All lines from the control cabinet plug into the back of a robot's foot, at a cast box whose window this piece closes while holding the connectors. Measured from the window's centre, the opening is 386 mm wide and 74 mm high with 10 mm corners, and the box has eight M6 threads at ±67.5 and ±202.5 mm across and ±46.5 mm up, under a soft gasket. It must hold one power socket (M50x1.5, nut 60 mm across flats), two signal sockets and an air coupling (each M20x1.5, nut 27 mm), and an M6 earth stud; plugs are pushed and pulled by hand, the hall is hosed down, and 400 are needed a year.

This is a flat lid with accurate holes, so I laser-cut it from 4 mm S235 and paint it. Paint insulates, and would cut the earth stud off from the plate, so a circle of 14 mm round the earth hole is masked on the inner face before painting. The stud's serrated washer, 11 mm across, bears there on bare steel, inside the gasket where it stays dry. The thickness keeps it stiff between screws that stand 135 mm apart on a gasket.

The outline is 424 x 112 mm, a 19 mm rim round the window with the screws in its middle. The power socket's nut measures 69 mm over its corners and the window is 74 mm high, so that socket has to sit on the centreline. The others follow on the same line: power at -20 mm, signals at 60 and -110, air at -160 and earth at 160. The closest two nuts, at -110 and -160, still have about 19 mm between their corners for a spanner. The socket holes are 0.4 mm over their threads.

CAD program (CadQuery, mm):

```python
"""Connector plate."""

import cadquery as cq

CLEAR = {3: 3.4, 4: 4.5, 5: 5.5, 6: 6.6, 8: 9, 10: 11, 12: 13.5, 16: 17.5, 24: 28}

PANEL_W, PANEL_H, PANEL_T, PANEL_RIM = 424, 112, 4, 19
PANEL_SCREWS = [(135 * (k - 1.5), way * (PANEL_H - PANEL_RIM) / 2) for k in range(4) for way in (1, -1)]
SOCKETS = {"power": (-20, 50), "bus": (60, 20), "user": (-110, 20), "air": (-160, 20)}
EARTH_AT = (160, 0)  # the inner face, z = 0, is masked 14 wide round this hole and stays free of paint

plate = (
    cq.Workplane("XY")
    .box(PANEL_W, PANEL_H, PANEL_T, centered=(True, True, False))
    .edges("|Z")
    .fillet(10)
    .faces(">Z")
    .workplane(origin=(0, 0, 0))
    .pushPoints([*PANEL_SCREWS, EARTH_AT])
    .hole(CLEAR[6])
)
for x, d in SOCKETS.values():
    plate = plate.faces(">Z").workplane(origin=(0, 0, 0)).pushPoints([(x, 0)]).hole(d + 0.4)

result = plate
```
